The rotor core of an 8-pole servo motor is a stack of these sheets, 100 mm long, carrying magnets in four rows of 25 mm.
- Shaft: seat of 20.07 mm, with one straight 4 mm key whose top is 11.5 mm from the axis. Retaining compound fills the play.
- Magnets: eight in a row, 38° wide and 2.95 mm thick, glued on at a diameter of 36.6 mm. They must be located by the core while the glue sets.
- To reduce cogging, each row must sit 3.75° further round than the one before.
- The stator's sheet, of 0.5 mm electrical steel, leaves a round scrap of up to 44 mm for every sheet made.
- Peak torque 17 N m.
- 800,000 a year.

The free scrap from the stator's bore settles the material and the process: 0.5 mm electrical steel, blanked in the same progressive die.

The skew could come from a twisted key or from four different sheets. Both cost more than four notches in one sheet. From the first notch to the fourth, each lies 93.75° after the one before. A quarter turn is exactly two poles, so moving to the next notch shifts the magnets by only the extra 3.75°. Each row of 50 sheets goes on the straight key with its own notch.

The core is 36.5 mm across, which leaves 0.05 mm for glue under the magnets. Eight ribs 0.7 mm high stand between them, with 0.2° of play each side, and set their angle without a jig. With the ribs the sheet is 37.9 mm across and fits the scrap. The bore is 20.13 mm, so sheets slide over the 20.07 mm seat, and the notches are 4.05 mm wide for the key.

The model, in CadQuery:

```python
"""Rotor lamination."""

import math
import cadquery as cq

SHEET_T = 0.5
TEETH = 12
POLES, MAGNET_ROWS, MAGNET_ARC = 8, 4, 38
ROW_SKEW = 360 / math.lcm(TEETH, POLES) / MAGNET_ROWS  # the rows share one period of the cogging, which falls to under 1% of the rated torque
ROTOR_CORE_D = 36.5
RING_BORE_D = 20
POLE_RIB_H, POLE_RIB_PLAY, PUNCH_R, SHEET_PLAY = 0.7, 0.2, 0.25, 0.13  # ribs between the magnets, with their play in degrees a side
KEY_NOTCH_W = 4.05
KEY_NOTCH_R = 11.8


def polar(r, degrees):
    return r * math.cos(math.radians(degrees)), r * math.sin(math.radians(degrees))


ROW_TURNS = [row * 360 / MAGNET_ROWS + (row - (MAGNET_ROWS - 1) / 2) * ROW_SKEW for row in range(MAGNET_ROWS)]
POLE_RIB_ARC = 360 / POLES - MAGNET_ARC - 2 * POLE_RIB_PLAY

rib = (
    cq.Workplane("XY")
    .polyline([(0, 0), *[polar(ROTOR_CORE_D / 2 + POLE_RIB_H, way * POLE_RIB_ARC / 2) for way in (-1, 1)]])
    .close()
    .extrude(SHEET_T)
    .edges("|Z and >X")
    .fillet(PUNCH_R)
)
notch = (
    cq.Workplane("XY")
    .box(KEY_NOTCH_W, KEY_NOTCH_R, SHEET_T, centered=(True, False, False))
    .edges("|Z and >Y")
    .fillet(PUNCH_R)
)

sheet = cq.Workplane("XY").circle(ROTOR_CORE_D / 2).extrude(SHEET_T)
for pole in range(POLES):
    sheet = sheet.union(rib.rotate((0, 0, 0), (0, 0, 1), (pole + 0.5) * 360 / POLES))
sheet = sheet.cut(cq.Workplane("XY").circle((RING_BORE_D + SHEET_PLAY) / 2).extrude(SHEET_T))
for turn in ROW_TURNS:
    sheet = sheet.cut(notch.rotate((0, 0, 0), (0, 0, 1), -turn))

result = sheet
```
